- The arm of a cargo drone, between its fold hinge and its motor. 300 a year.
- Datum: x outward from the fold pivot, along the arm's axis.
- Inner clamp: 30.1 mm bore from a shoulder at x = 7 to x = 56; an M3 locating screw enters from below at x = 16.
- Outer clamp: 30.1 mm bore from x = 438 to 490, closed there by a cap; an M3 locating screw enters from above at x = 482.
- Leads run inside. They leave upward at x = 365 through a bush of 19.7 mm, and on four of the six arms an antenna lead leaves downward at x = 255 through a grommet for a 4 mm hole.
- Load: 96 N of thrust at x = 460. A landing jolt of 13 g on the 0.75 kg motor pod and the arm gives about 46 N m at x = 56.
- Every gram flies, six times over. Outdoors, in rain.

Both clamps fix the outside at 30 mm, so the wall is what I choose. At 1 mm the section modulus is 639 mm³, and the landing jolt's 46 N m gives 72 MPa at the inner clamp's mouth, far below the yield of 6061-T6. A 2 mm wall would add 110 g per arm, or 0.66 kg per aircraft, for strength that isn't needed.

The openings lie where the moment is smaller. At the 4 mm hole, thrust makes 96 N × 205 mm, or 31 MPa, and about three times that at the hole's edge. The 20 mm lead hole is only 95 mm from the thrust.

Drawn tube is sawn to 481 mm, from the shoulder to 2 mm short of the cap. All four holes are drilled in one jig. The two locating holes, 3.1 mm, thus share one plane and set the rotor upright. On arms without an antenna the lower hole drains water.

The part in CadQuery (millimetres):

```python
"""Arm tube."""

import cadquery as cq

TUBE_D, TUBE_WALL = 30, 1
TUBE_START, TUBE_END = 7, 488
LOCATE_X = 16
LOCATE_HOLE = 3.1
MOUNT_LOCATE_X = 482
RISER_X = 365
RISER_HOLE = 20
COAX_X = 255
COAX_HOLE = 4

tube = (
    cq.Workplane("YZ")
    .workplane(offset=TUBE_START)
    .circle(TUBE_D / 2)
    .circle(TUBE_D / 2 - TUBE_WALL)
    .extrude(TUBE_END - TUBE_START)
)
tube = tube.cut(cq.Workplane("XY").center(RISER_X, 0).circle(RISER_HOLE / 2).extrude(TUBE_D))
# a drain on the side arms
tube = tube.cut(cq.Workplane("XY").center(COAX_X, 0).circle(COAX_HOLE / 2).extrude(-TUBE_D))
tube = tube.cut(cq.Workplane("XY").center(LOCATE_X, 0).circle(LOCATE_HOLE / 2).extrude(-TUBE_D))
tube = tube.cut(
    cq.Workplane("XY").center(MOUNT_LOCATE_X, 0).circle(LOCATE_HOLE / 2).extrude(TUBE_D)
)

result = tube
```
